A pool cleaner that runs into a wall should roll along it and turn away, so a freely turning guard is wanted on its hose. The hose leans forward at 50° from the floor; the guard's place on it is 283 mm ahead of the centre of the cleaner's disc and 374 mm above the floor, and it should touch walls before the disc, of 206 mm radius, does, glancing ones included. The hose is corrugated, 46.4 mm over its ribs and 40.4 mm in its grooves, with a pitch of 6 mm; the guard is pushed on from the hose's end and must then stay at its height; the hose's cuff ends 30 mm below that place. Its edge takes 10 N along the hose, in chlorinated water and sun, it may not exceed 460 mm across, and 50,000 are needed a year.

The guard is a light wheel in PP, which springs and stands chlorine. Plain PP turns brittle in the sun, so the grade must be UV-stabilised. At a radius of 160 mm its rim meets walls up to about 80 degrees off head-on before the disc; at 120 mm it would be about 72 degrees.

Three spokes in a shallow bowl, 2.6 mm thick, carry the rim and let water through. Ribs of 3.6 mm above and below make each about 14 mm deep near the hub. If one spoke takes all of the 10 N, 10 x 120 / (3.6 x 14² / 6) is about 10 MPa.

The hub clears the hose's ribs by 0.5 mm all round. A bead inside reaches 0.8 mm below the crests and runs in one groove, so the wheel turns but keeps its height; how firmly is to be tested. A gap of 68 degrees lets the hub spring open over the ribs when it is pushed on. The wheel leaves a two-plate mould without slides.

CAD program (CadQuery, mm):

```python
"""Deflector, drawn along the hose: z runs up the hose's axis from where it crosses the disc's, 36 mm above the floor. The guard's place is at z = 441."""

import math
import cadquery as cq

DRAFT = 0.015  # mm a mm on walls along a mould's pull
HOSE_BORE_R, HOSE_WALL, HOSE_CREST, HOSE_ROOT = 19, 1.2, 1.9, 1.1
HOSE_RIBS_Z = 411
HOSE_PITCH = 2 * (HOSE_CREST + HOSE_ROOT)
HOSE_R = HOSE_BORE_R + HOSE_WALL + HOSE_CREST + HOSE_ROOT
HUB_R, HUB_Z, HUB_TOP, HUB_GAP = 26.2, 424, 467, 68
HUB_LIP_R, HUB_LIP = 30, 5  # the edges of the gap are turned out: radius, degrees
HUB_BEAD_Z, HUB_BEAD, HUB_PLAY = HOSE_RIBS_Z + 5 * HOSE_PITCH, 1.3, 0.5  # the bead runs in a groove of the hose
BOWL = [(24.5, 443), (42, 444), (68, 450), (97, 460), (124, 467), (142, 463), (153, 454.5), (159.5, 440.5)]  # middle of the spokes' sheet
BOWL_SHEET, RIM_TOP, SPOKES, SPOKE_RIB = 2.6, (156.5, 448.5), 3, 3.6
SPOKE = [(16, 11), (24, 8), (34, 6.3), (48, 6), (70, 6), (100, 6.3), (117, 8), (131, 14), (142, 26), (147, 41), (145, 58), (138, 80)]  # radius, half width
SPOKE_UNDER = [(24.5, 433), (31, 435.3), (42, 436.8), (68, 442), (97, 451.5), (124, 458), (141, 452.5), (157, 442)]
SPOKE_OVER = [(24.5, 452), (32, 449.8), (45, 450.5), (68, 457.5), (90, 463), (115, 464.5)]


def figure(*runs, on="XZ", z=0):
    """A closed sketch: a point is a corner, and a list of points a smooth curve through them."""
    runs = [run if isinstance(run, list) else [run] for run in runs]
    drawn = cq.Workplane(on, origin=(0, 0, z)).moveTo(*runs[0][0])
    for k, run in enumerate(runs):
        if k > 0:
            drawn = drawn.lineTo(*run[0])
        if len(run) > 1:
            drawn = drawn.spline(run)
    return drawn.close()


def turned(profile):
    """A profile of the side view, revolved about the hose's axis."""
    return profile.revolve(360, (0, 0, 0), (0, 1, 0))


def lofted(sections):
    """A solid with straight walls from section to section."""
    return cq.Workplane(obj=cq.Solid.makeLoft([section.val() for section in sections], True))


def shifted(points, by):
    """The points of a curve, moved to its right."""
    curve = cq.Edge.makeSpline([cq.Vector(*p) for p in points])
    count = 2 * len(points)
    spots = [k / (count - 1) for k in range(count)]
    places = [(curve.positionAt(t), curve.tangentAt(t)) for t in spots]
    return [(p.x + by * way.y, p.y - by * way.x) for p, way in places]


def rotated(point, degrees):
    """A point of the top view, turned about the hose's axis."""
    x, y = point
    c, s = math.cos(math.radians(degrees)), math.sin(math.radians(degrees))
    return (x * c - y * s, x * s + y * c)


def hub_wedge(degrees, way):
    """A wedge about the hub's gap, which widens (way 1) or narrows (way -1) from the bead to both ends."""
    sections = []
    for z, wider in ((HUB_Z, 0.8), (HUB_BEAD_Z, 0), (HUB_TOP, 1.2)):
        half = math.radians(degrees / 2 + way * wider / 2)
        sections.append(figure((0, 0), *((-2 * HUB_R * math.cos(half), y * 2 * HUB_R * math.sin(half)) for y in (1, -1)), on="XY", z=z))
    return lofted(sections)


pitch, bore = 360 / SPOKES, HOSE_R + HUB_PLAY

sections = []
for z, less in ((HUB_Z, -0.3), (HUB_TOP + 8, 0.7)):
    edge = [(r, half - less) for r, half in SPOKE]
    other = [rotated((x, -y), pitch) for x, y in edge]
    corner = rotated((2 * BOWL[-1][0], 0), pitch / 2)
    sections.append(figure(edge, corner, other[::-1], on="XY", z=z))
r, z = RIM_TOP
opening = lofted(sections).intersect(
    turned(figure((0, HUB_Z), (r - 6, HUB_Z), (r - 6, z - 3), (r + 6, z + 3), (r + 6, HUB_TOP + 8), (0, HUB_TOP + 8)))
)


def rib(profile, way):
    """A rib of the side view, with drafted flanks: thicker upwards (way 1) or downwards (way -1)."""
    low, high = HUB_Z, HUB_TOP + 8
    at_low, at_high = (SPOKE_RIB / 2 + way * DRAFT * (z - BOWL[2][1]) for z in (low, high))
    flanks = (
        cq.Workplane("YZ")
        .polyline([(-at_low, low), (at_low, low), (at_high, high), (-at_high, high)])
        .close()
        .extrude(2 * BOWL[-1][0])
    )
    return profile.extrude(SPOKE_RIB, both=True).intersect(flanks)


under = rib(figure(SPOKE_UNDER, [(BOWL[-1][0] - 0.7, BOWL[-1][1] + 2), *BOWL[-2::-1]]), 1)
over = rib(figure(SPOKE_OVER, *BOWL[3::-1]), -1)
ribs = under.union(over)

lips = turned(
    figure((HUB_R - 1, HUB_Z), (HUB_LIP_R - 0.3, HUB_Z), (HUB_LIP_R, HUB_BEAD_Z), (HUB_LIP_R - 0.4, HUB_TOP), (HUB_R - 1, HUB_TOP))
).intersect(hub_wedge(HUB_GAP + 2 * HUB_LIP, -1))

hub = turned(
    figure((bore + 0.3, HUB_Z), (HUB_R - 0.3, HUB_Z), (HUB_R, HUB_BEAD_Z), (HUB_R - 0.4, HUB_TOP), (bore + 0.4, HUB_TOP), (bore, HUB_BEAD_Z + 1.6),
           (bore - HUB_BEAD, HUB_BEAD_Z + 0.6), (bore - HUB_BEAD, HUB_BEAD_Z - 0.6), (bore, HUB_BEAD_Z - 1.6))
).union(lips)
# The hub is slit, and springs open as its bead is pushed over the hose's ribs
hub = hub.cut(hub_wedge(HUB_GAP, 1))

deflector = turned(figure(shifted(BOWL, BOWL_SHEET / 2), shifted(BOWL, -BOWL_SHEET / 2)[::-1]))
for k in range(SPOKES):
    deflector = deflector.cut(opening.rotate((0, 0, 0), (0, 0, 1), k * pitch))
for k in range(SPOKES):
    deflector = deflector.union(ribs.rotate((0, 0, 0), (0, 0, 1), k * pitch))
deflector = deflector.union(hub)

result = deflector
```
